Please design the shelf under the left rear lifting jack of a low transport cart. Sizes are x from the centreline, y rearward from the drive axle.

It lies on a 30 mm rail centred at x 140 and on a side plate at x 210 to 218. The jack's axis is at (172.5, 215). Below it has a 29 mm spigot, 6 mm long. Its M6 screws are at x 133.5 and 193.5, y 189 and 241. It is lowered 16 mm too far back, then slid forward into its coupling. It presses down with up to 4.8 kN.

Also fixed here:
- M4: x 232 and 334, y 117 and 147
- M5: x 178 and 232, y 267 and 304; (274, 232), (274, 320), (317, 305); x 332, y 106, 180 and 225
- M8 lifting eye: (195, 148)

Free room: x 120 to 348, y 75 to 335, except that the side plate rises through the shelf's level in front of y 88. 200 a year.

The jack stands over a 55 mm gap between rail and side plate, so bending there sets the thickness. Taken as a point load, 4,800 N × 55 / 4 = 66,000 N mm. Across the jack's 66 mm width less the 45.4 mm length of the spigot's opening, 8 mm plate has 220 mm³, which gives about 300 MPa. A 5 mm plate would reach 770 MPa, far over the yield of S355.

Plain 8 mm S355 also gives every screw enough thread, so no nuts are needed underneath. The outline is a 220 × 238 mm rectangle with 4 mm corners. It stays 15 mm inside the free room at the front and 7 mm at the rear, and 2 mm behind the rising part of the side plate.

The spigot's opening is a slot 29.4 mm wide, 16 mm longer than a round hole. The jack drops in at the rear and is located by the front end.

The blank is laser cut, with the spigot's opening 2 mm small all round. The opening is milled to size, and the 19 threaded holes are drilled and tapped in the same set-up, after the shelf is welded into the frame, because welding would pull the jack out of line with its shaft.

The part in build123d (millimetres):

```python
"""Left shelf."""

import math
from build123d import *

LENGTH = 1000
WIDTH = 700
FACET, SWEEP = 150, 10  # half width of each end's middle facet; angle by which the outer facets fall back
SLOT_END = -260
SKIN = 1.5
CLIP_T = 2
CLIP_HOLE = 16.5
COVER_CLIP_Y, SKIRT_CLIP_YS, COVER_CLIP_S, SKIRT_CLIP_S, PANEL_CLIP_X = 180, (106, 225), 25, 62, 78
WALL_LEG_X = 270
WALL_FOOT = 26
Z_SHELF = 105
SHELF_T = 8
SHELF_IN = 122
SHELF_OUT = 342
SHELF_NEAR = 90
SHELF_REAR = 328
END_IN = 415
EYE_BOLT_X, EYE_BOLT_Y = 195, 148  # beside the side plates; with the deck off, the cart is hoisted by them for work on wheels and covers
EYE_BOLT_D = 8
JACK_X, JACK_Y = 172.5, 215
CENTRES = 25
JACK_FOOT = (29, 6)
JACK_BOLTS = [(x, y) for x in (-39, 21) for y in (-26, 26)]
WORM_END = 68
CUBE_BOLTS = 50
CUBE_SHAFT = 57
COUPLING_SLIDE = 16
OLDHAM_GAP = 8
DRIVER_X = 283
DRIVER_Y = 132
DRIVER_BOLTS = (102, 30)
CONTACTOR_PLACES, CONTACTOR_BOLTS, PRECHARGE_AT, DOCK_FUSE_AT = [(-160, 304), (205, 304)], 54, (205, 267), (-160, 267)  # charging, main
BLOCK_AT, BLOCK_BOLTS, FUSE_AT, FUSE_BOLTS, PACK_AT, PACK_BOLTS = (274, 276), 88, (-236, 312), 64, (-296, 205), 68
SWITCH_X = -270
SWITCH_Y = 261
DUCT_X = 317
DUCT_Y = 62
DUCT_BOLTS = 486
PLATE_PLAY = 0.2
LINE_X = JACK_X - CENTRES
CROSS_Y = -JACK_Y + WORM_END + OLDHAM_GAP + CUBE_SHAFT
SIDES = (-1, 1)
CORNERS = [(sx, sy) for sx in SIDES for sy in SIDES]  # -x front, -x rear, +x front, +x rear


def grid(centre, pitch):
    """Four points round a centre, or two if one pitch is 0."""
    return sorted({(centre[0] + i * pitch[0] / 2, centre[1] + j * pitch[1] / 2) for i, j in CORNERS})


def crease(inset=0):
    """Where the nose's middle facet ends, on the +x side."""
    return Vector(FACET - inset * math.tan(math.radians(SWEEP / 2)), inset - LENGTH / 2)


def on_facet(s, inset=0):
    """The point s along the nose's outer facet."""
    return crease() + Vector(s, inset).rotate(Axis.Z, SWEEP)


def xy(point, sx=1, sy=1):
    return sx * point.X, sy * point.Y


def pierce(points, d):
    """Round holes in the sketch at hand."""
    with Locations(*points):
        Circle(d / 2, mode=Mode.SUBTRACT)


def tapped(taps):
    """Threaded holes, at their major diameter, in the sketch at hand."""
    for d, points in taps.items():
        pierce(points, d)


def clip_at(point, outward, leg_up):
    """A clip on a cover's inner face, its foot under the shelves."""
    return Pos(*point, Z_SHELF - CLIP_T * leg_up) * Rot(0, 0, outward) * Rot(0 if leg_up else 180, 0, 0)


def side_clip(sx, y, leg_up):
    return clip_at((sx * (WIDTH / 2 - SKIN), y), 90 - 90 * sx, leg_up)


def facet_clip(sx, sy, s, leg_up):
    return clip_at(xy(on_facet(s, SKIN), sx, -sy), sy * (90 - sx * SWEEP), leg_up)


COVER_CLIPS = [c for sx, sy in CORNERS for c in (side_clip(sx, sy * COVER_CLIP_Y, True), facet_clip(sx, sy, COVER_CLIP_S, True))]
SKIRT_CLIPS = [c for sx, sy in CORNERS for c in (*[side_clip(sx, sy * y, False) for y in SKIRT_CLIP_YS], facet_clip(sx, sy, SKIRT_CLIP_S, False))]
PANEL_CLIPS = [clip_at((sx * PANEL_CLIP_X, sy * (LENGTH / 2 - SKIN)), 90 * sy, True) for sy in SIDES for sx in SIDES]
CLIP_SCREWS = [xy((clip * Pos(-CLIP_HOLE, 0)).position) for clip in COVER_CLIPS + SKIRT_CLIPS + PANEL_CLIPS]
JACK_SCREWS = [(sx * (JACK_X + x), sy * JACK_Y + y) for sx, sy in CORNERS for x, y in JACK_BOLTS]
CUBE_SCREWS = [p for x in (0, -LINE_X, LINE_X) for p in grid((x, CROSS_Y), (CUBE_BOLTS, CUBE_BOLTS))]
DRIVER_SCREWS = [p for sx, sy in CORNERS for p in grid((sx * DRIVER_X, sy * DRIVER_Y), DRIVER_BOLTS)]
WALL_SCREWS = [(sx * WALL_LEG_X, SLOT_END + WALL_FOOT - 9) for sx in SIDES]
SWITCHGEAR_SCREWS = [*[p for at in (*CONTACTOR_PLACES, PRECHARGE_AT, DOCK_FUSE_AT) for p in grid(at, (CONTACTOR_BOLTS, 0))],
                     *grid(BLOCK_AT, (0, BLOCK_BOLTS)), *grid(FUSE_AT, (FUSE_BOLTS, 0)), *grid(PACK_AT, (PACK_BOLTS, 0))]
DUCT_POSTS = grid((0, DUCT_Y), (2 * DUCT_X, DUCT_BOLTS))
SWITCH_SCREWS = grid((SWITCH_X, SWITCH_Y + 16), (14, 0))
EYE_BOLTS = grid((0, 0), (2 * EYE_BOLT_X, 2 * EYE_BOLT_Y))
SHELF_TAPS = {4: DRIVER_SCREWS + SWITCH_SCREWS, 6: JACK_SCREWS + CUBE_SCREWS, EYE_BOLT_D: EYE_BOLTS,
              5: [p for p in CLIP_SCREWS if abs(p[1]) < END_IN] + DUCT_POSTS + WALL_SCREWS + SWITCHGEAR_SCREWS}
REAR_SHELF_TAPS = {sx: {d: [p for p in points if p[1] > 0 and p[0] * sx > 0] for d, points in SHELF_TAPS.items()} for sx in SIDES}


def shelf_openings(corners):
    """They locate the jacks by their lower spigots; a rear jack is slid to the end of its slot, into its coupling."""
    pierce([(sx * JACK_X, sy * JACK_Y) for sx, sy in corners], JACK_FOOT[0] + 2 * PLATE_PLAY)
    for x in [sx * JACK_X for sx, sy in corners if sy > 0]:
        with Locations((x, JACK_Y + COUPLING_SLIDE / 2)):
            SlotCenterToCenter(COUPLING_SLIDE, JACK_FOOT[0] + 2 * PLATE_PLAY, rotation=90, mode=Mode.SUBTRACT)


sx = 1

with BuildPart() as shelf:
    with BuildSketch():
        with Locations((sx * (SHELF_IN + SHELF_OUT) / 2, (SHELF_NEAR + SHELF_REAR) / 2)):
            RectangleRounded(SHELF_OUT - SHELF_IN, SHELF_REAR - SHELF_NEAR, 4)
        shelf_openings([(sx, 1)])
        tapped(REAR_SHELF_TAPS[sx])
    extrude(amount=SHELF_T)

result = shelf.part
```
